- Keeps garden shears shut in storage; the thumb of the holding hand flicks it on and off.
- Datum: its hinge axis, across the tail of the handle. The handle there is about 19 mm wide, with 2 mm walls and a 2 mm hole in each.
- The tail reaches 18 mm behind the axis and 9 mm above it, and the loop must swing round it.
- The lever to be caught is 21 mm wide. With the tool shut, the bend in its underside that takes the loop lies 7 mm ahead of the axis and 33 mm below.
- The lever pushes outward with about 19 N.
- When not in use, the loop must stay where it is put.
- Thrown in sheds, rained on; 100,000 a year.

One bent wire can be hinge, arms and catch together. I use 1.6 mm stainless spring wire, type 301. It rubs in its holes, where a coating would wear through.

The two ends turn inward as stubs and spring into the handle's holes, so nothing else holds the loop. The arms are 23.8 mm apart on centre, which leaves 22.2 mm inside: 0.6 mm a side over the lever. The closed end lies 35.5 mm from the hinge. That reaches over the lever's bend and clears the tail's corner, 20 mm away, on the way round.

The 19 N push holds the lever against the closed end. A slight squeeze takes the load off, and the thumb can move it.

The arms are cranked, with bends of 3.2 mm radius, two wire diameters. The wire is formed narrower than it sits, so the arms pinch the handle and friction holds the loop in any position.

CAD program (CadQuery, mm):

```python
"""Lock loop, swung off the lever. Drawn upside down: the brief's "above" is -z here, and +x runs toward the tail."""

import math

import cadquery as cq

LOOP_WIRE = 1.6
LOOP_WIDTH = 23.8
LOOP_BEND_R = 3.2
LOOP_SIDE = [(0, 0), (3, -22), (10.5, -21.5), (24, -26.2)]
LOOP_END_R, LOOP_STUB = 8, 6.5  # the closed end, and the stubs in the handle


def rounded(rows):
    """A line through rows of (coordinates..., corner radius)."""
    points = [cq.Vector(*row[:-1]) for row in rows]
    edges = []
    start = points[0]
    for before, corner, after, row in zip(points, points[1:], points[2:], rows[1:]):
        back = (before - corner).normalized()
        ahead = (after - corner).normalized()
        setback = row[-1] / math.tan(back.getAngle(ahead) / 2)
        arc_start = corner + back * setback
        arc_end = corner + ahead * setback
        edges.append(cq.Edge.makeLine(start, arc_start))
        edges.append(cq.Edge.makeTangentArc(arc_start, back * -1, arc_end))
        start = arc_end
    edges.append(cq.Edge.makeLine(start, points[-1]))
    return cq.Wire.assembleEdges(edges)


def loop_corners():
    """About its hinge: a stub, a cranked leg, the closed end, and the same back again."""
    radii = [LOOP_BEND_R] * 3 + [LOOP_END_R]
    side = [(0, LOOP_STUB, 0, 0)] + [(x, LOOP_WIDTH / 2, z, r) for (x, z), r in zip(LOOP_SIDE, radii)]
    return side + [(x, -y, z, r) for x, y, z, r in reversed(side)]


corners = loop_corners()
d = LOOP_WIRE

path = rounded(corners)
result = cq.Workplane("XZ", origin=(0, LOOP_STUB, 0)).circle(d / 2).sweep(path)
```
